An M10 cap screw in a shaft's end pulls a sprocket hub on to its cone. This part passes the screw's force to the hub.

1. Hub end: flat, 43.9 mm outside, with a bore of 21.6 mm across its chamfer. A keyway 6 mm wide runs out through it, as far as 14.2 mm from the axis. The shaft ends 1.5 mm inside it, and must not be touched.
2. Screw: M10 × 30, head 16 mm across and 10 mm high, tightened to 22 kN. At least 15 mm of thread must engage in the shaft.
3. A track cover stands 23.5 mm beyond the hub's end.
4. It works in fuel or water.
5. Ten a year.

The screw's head is smaller than the hole it has to bridge: 16 mm against 21.6 mm. A standard thin washer would dish into the bore and lose the preload, so this one is 8 mm thick. Shear round the head is then 22,000 / (π × 16 × 8) = 55 MPa.

The outside is 32 mm. Inside its 0.5 mm chamfer, and less the keyway's 21 mm², that leaves a ring of about 367 mm² on the hub, or 60 MPa. The bore is 11 mm, the normal clearance for M10.

Thickness has a limit too. The screw keeps 30 − 8 − 1.5 = 20.5 mm in the shaft, and its head ends 5.5 mm short of the cover. The washer is turned and parted from 316 bar, which suits the liquid and the stainless screw.

The part in OpenSCAD (millimetres):

```openscad
// Hub washer.

$fn = 96;

clear_10 = 11;  // clearance hole, ISO 273 medium
lead_in = 0.5;  // chamfer
hub_washer = [32, 8];  // diameter, thickness

// Round piece with a bore, from z0 to z1, all its edges chamfered
module ring(bore, d, z0, z1, edge = 0) {
    ri = bore / 2;
    ro = d / 2;
    rotate_extrude()
        polygon([
            [ri + edge, z0], [ro - edge, z0],
            [ro, z0 + edge], [ro, z1 - edge],
            [ro - edge, z1], [ri + edge, z1],
            [ri, z1 - edge], [ri, z0 + edge]
        ]);
}

ring(clear_10, hub_washer[0], 0, hub_washer[1], lead_in);
```
